- Side panel over the electronics bay in a helicopter's nose, taken off to reach the units inside.
- Datum: mast axis, x forward, y left, z up from the ground. The outer surface is supplied.
- Seams with the neighbouring panels: x 378 and 748, z 550 below, and a top hatch along y −272.
- M4 threads in aluminium, 3.1 mm under the surface: x 386 and z 580, 725, 850; x 740 and z 580, 665, 760; two along z 558, at x 450 and 675.
- Air at 28 m/s, about 0.5 kPa. Rain and strong sun; no engine heat.
- Yearly need: six.

Nothing but wind and weather loads this panel, so I form it from 3 mm ASA sheet, which keeps its toughness in sunlight. One tool covers the six a year. The curve runs one way from sill to hatch, and the panel comes off the tool without side pieces.

It stops 0.8 mm short of every seam, which takes up forming scatter and lets the panel go on after its neighbours. Eight 6 mm holes, drilled in a jig, meet the threads in the two frames and the sill.

Those holes are wide because of strong sun. At 50 K above the day it was fitted, the panel outgrows the aluminium by 354 mm × 72 × 10⁻⁶/K × 50 K = 1.3 mm between the frames' screws. The usual 4.5 mm holes would give way by 0.5 mm, and the rest would bow the panel and strain it at the screws. Holes of 6 mm give 2 mm. Each screw has a 12 mm washer and is only tightened snugly, so that the sheet can slide. Screws as loose as that would shake out in flight, so they have a nylon locking patch on the thread; liquid thread locker can crack ASA. A screw that turns in by hand has worn out its patch and is replaced.

The top edge along the hatch has no screws between the frames. Over that 370 mm the panel relies on its own curvature against 0.5 kPa. I accept that, because a rail there would block the way to the electronics.

Without a rail, though, nothing backs this seam. The hatch stops 0.8 mm short of it too, and the slit of 1.6 mm would let rain in onto the electronics. Weatherproof tape covers it from frame to frame before the helicopter goes out, and is renewed whenever the panel or the hatch has been off. The tape is 30 mm wide, so that it lies flat beside the hatch's screws, which stand 23 mm from the seam.

The part in FreeCAD (millimetres):

```python
"""Right front cowl."""

import math
import FreeCAD as App
import Part
from FreeCAD import Vector

SEAM_Z = 550  # the belly ends and the cowls begin here, on the widest line
SKIN = 3
POD_ROWS = [
    (-860, 432, (35, 434), (72, 470), (80, 550, 25), (66, 592), (48, 606), (36, 622), (30, 642), (17, 652), 653),
    (-830, 430, (38, 432), (78, 468), (86, 550, 26), (72, 594), (52, 610), (39, 626), (32, 645), (18, 655), 656),
    (-785, 426, (50, 428), (102, 464), (118, 550, 28), (100, 598), (76, 620), (56, 638), (42, 655), (22, 665), 667),
    (-755, 423, (62, 425), (125, 460), (148, 550, 32), (130, 618), (106, 652), (82, 678), (58, 696), (30, 705), 708),
    (-725, 419, (74, 421), (150, 457), (180, 550, 38), (165, 660), (142, 730), (112, 772), (78, 796), (40, 808), 812),
    (-688, 414, (88, 417), (178, 453), (214, 550, 44), (204, 705), (184, 800), (148, 856), (102, 886), (52, 900), 904),
    (-640, 408, (104, 411), (210, 448), (252, 550, 48), (240, 725), (212, 830), (168, 888), (114, 920), (58, 934), 938),
    (-560, 396, (125, 400), (255, 442), (302, 550, 50), (276, 735), (238, 848), (180, 906), (120, 936), (60, 951), 955),
    (-470, 383, (145, 387), (298, 436), (350, 550, 50), (316, 740), (252, 858), (184, 912), (124, 950), (62, 971), 975),
    (-345, 365, (168, 369), (348, 428), (408, 550, 50), (368, 735), (278, 862), (190, 905), (130, 975), (66, 1001), 1005),
    (-230, 354, (185, 358), (385, 422), (452, 550, 50), (408, 730), (300, 862), (200, 908), (148, 1000), (74, 1030), 1034),
    (-120, 348, (195, 352), (410, 418), (482, 550, 50), (436, 728), (318, 864), (216, 914), (168, 1028), (84, 1056), 1059),
    (0, 345, (200, 349), (424, 416), (498, 550, 50), (452, 728), (328, 866), (226, 918), (172, 1040), (88, 1061), 1062),
    (110, 345, (200, 349), (428, 416), (503, 550, 50), (458, 728), (332, 868), (220, 918), (150, 1038), (78, 1058), 1059),
    (200, 347, (200, 351), (428, 418), (504, 550, 50), (460, 728), (334, 868), (206, 916), (142, 992), (74, 1014), 1016),
    (290, 351, (200, 355), (426, 420), (502, 550, 50), (460, 728), (334, 870), (200, 908), (134, 950), (70, 965), 967),
    (372, 357, (200, 361), (422, 424), (497, 550, 50), (460, 728), (330, 872), (196, 894), (128, 920), (66, 933), 936),
    (560, 378, (196, 382), (404, 438), (476, 550, 48), (450, 720), (312, 860), (182, 834), (118, 872), (60, 891), 895),
    (748, 408, (180, 412), (368, 462), (430, 550, 44), (410, 696), (280, 828), (168, 764), (108, 802), (55, 829), 833),
    (850, 444, (160, 447), (325, 484), (382, 565, 38), (360, 683), (246, 780), (150, 734), (96, 769), (48, 788), 792),
    (940, 484, (128, 487), (255, 515), (302, 582, 30), (286, 668), (194, 728), (122, 708), (78, 731), (39, 743), 746),
    (1005, 526, (90, 528), (174, 548), (206, 598, 21), (190, 654), (134, 686), (88, 685), (56, 694), (28, 699), 700),
    (1042, 563, (50, 564), (95, 577), (113, 608, 12), (102, 638), (74, 654), (50, 657), (31, 660), (15, 662), 662),
    (1055, 600, (10, 600), (19, 603), (23, 612, 3), (21, 619), (15, 622), (10, 623), (6, 624), (3, 624), 624),
]


def hermite(knots, values, s):
    """A curve through the values that never overshoots them."""
    k = min(max(sum(knot <= s for knot in knots) - 1, 0), len(knots) - 2)

    def rate(i):
        return [(b - a) / (knots[i + 1] - knots[i]) for a, b in zip(values[i], values[i + 1])]

    def slope(i):
        if i == 0:
            return rate(0)
        if i == len(knots) - 1:
            return rate(i - 1)
        return [2 * p * q / (p + q) if p * q > 0 else 0 for p, q in zip(rate(i - 1), rate(i))]

    h = knots[k + 1] - knots[k]
    t = (s - knots[k]) / h
    return [(1 + 2 * t) * (1 - t) ** 2 * a + t * (1 - t) ** 2 * h * p + t * t * (3 - 2 * t) * b + t * t * (t - 1) * h * q
            for a, b, p, q in zip(values[k], values[k + 1], slope(k), slope(k + 1))]


def blend(points, u):
    """The cubic B-spline that a list of points steers, at u."""
    i, t = math.floor(u), u % 1
    weights = ((1 - t) ** 3 / 6, (3 * t ** 3 - 6 * t * t + 4) / 6, (-3 * t ** 3 + 3 * t * t + 3 * t + 1) / 6, t ** 3 / 6)
    return [sum(w * p for w, p in zip(weights, column)) for column in zip(*(points(i + k) for k in (-1, 0, 1, 2)))]


POD_NET = [[x, 0, keel, *bottom, *bilge, beam - 0.1 * band, mid - band, beam, mid, beam, mid + band, *flank, *shoulder, *foot, *side, *ridge, 0, crown]
           for x, keel, bottom, bilge, (beam, mid, band), flank, shoulder, foot, side, ridge, crown in POD_ROWS]
POD_RUN = [0]
for a, b in zip(POD_NET, POD_NET[1:]):
    POD_RUN.append(POD_RUN[-1] + math.hypot(b[0] - a[0], 0.7 * max(abs(q - p) for p, q in zip(a[1:], b[1:]))))
POD_STEPS = 56
POD_STATIONS = [hermite(POD_RUN, POD_NET, k * POD_RUN[-1] / POD_STEPS) for k in range(POD_STEPS + 1)]


def pod_station(k):
    if 0 <= k <= POD_STEPS:
        return POD_STATIONS[k]
    end, inner = (0, 1) if k < 0 else (POD_STEPS, POD_STEPS - 1)
    return [2 * a - b for a, b in zip(POD_STATIONS[end], POD_STATIONS[inner])]


def pod_point(u, v):
    """The outside of the pod: u runs from the keel (0) up the right side to the crown (11) and on down the left, v from the tail (0) to the nose."""
    x, *net = blend(pod_station, v)

    def corner(i):
        i %= 22
        if i <= 11:
            return -net[2 * i], net[2 * i + 1]
        return net[2 * (22 - i)], net[2 * (22 - i) + 1]

    return Vector(x, *blend(corner, u))


def pod_normal(u, v):
    along = pod_point(u, v + 0.01) - pod_point(u, v - 0.01)
    around = pod_point(u + 0.01, v) - pod_point(u - 0.01, v)
    return along.cross(around).normalize()


def solve(rising, goal, low, high):
    for _ in range(32):
        middle = (low + high) / 2
        if rising(middle) < goal:
            low = middle
        else:
            high = middle
    return low


def pod_v(x):
    return solve(lambda v: pod_point(0, v).x, x, 0, POD_STEPS)


def on_flank(x, z):
    """The point on the outside at station x and height z, and the direction out of it."""
    v = pod_v(x)
    u = solve(lambda u: pod_point(u, v).z, z, 0, 11)
    return pod_point(u, v), pod_normal(u, v)


def closed_spline(points):
    curve = Part.BSplineCurve()
    curve.interpolate(Points=points, PeriodicFlag=True, Parameters=[float(k) for k in range(len(points) + 1)])
    return Part.Wire([curve.toShape()])


def pod_body(depth=0):
    """The solid that lies depth under the outside."""
    rings = []
    for v in range(POD_STEPS + 1):
        points = [pod_point(u / 2, v) - pod_normal(u / 2, v) * depth for u in range(44)]
        if v in (0, POD_STEPS):
            back = -0.5 if v == 0 else 1
            x = pod_point(0, v).x - back * depth
            points = [Vector(x, p.y, p.z) for p in points]
        rings.append(closed_spline(points))
    return Part.makeLoft(rings, True, False, False, 8)


NOSE_X = 748
FRONT_X = 378
HATCH_Y = 272  # this seam is taped over
GAP = 0.8  # each panel stops this short of its seam
EDGE = 8  # from a seam to its screws
SLIDE_HOLE = 6  # for M4 with a 12 mm washer: the sheet slides as the sun heats it
FAR = 1300


def cowl_screws():
    """The M4 screws of the panel, into frames and sills."""
    places = [(x, SEAM_Z + EDGE) for x in (450, 675)]
    places += [(NOSE_X - EDGE, z) for z in (580, 665, 760)]
    places += [(FRONT_X + EDGE, z) for z in (580, 725, 850)]
    return [on_flank(x, z) for x, z in places]


def through_skin(places, diameter):
    depth, above = 12, 3
    return [Part.makeCylinder(diameter / 2, depth + above, point - way * depth, way) for point, way in places]


region = Part.makeBox(
    NOSE_X - FRONT_X - 2 * GAP,
    FAR - HATCH_Y - GAP,
    FAR - SEAM_Z - GAP,
    Vector(FRONT_X + GAP, -FAR, SEAM_Z + GAP),
)
part = region.common(pod_body(0)).cut(pod_body(SKIN))
for hole in through_skin(cowl_screws(), SLIDE_HOLE):
    part = part.cut(hole)

result = part
Part.show(result)
```
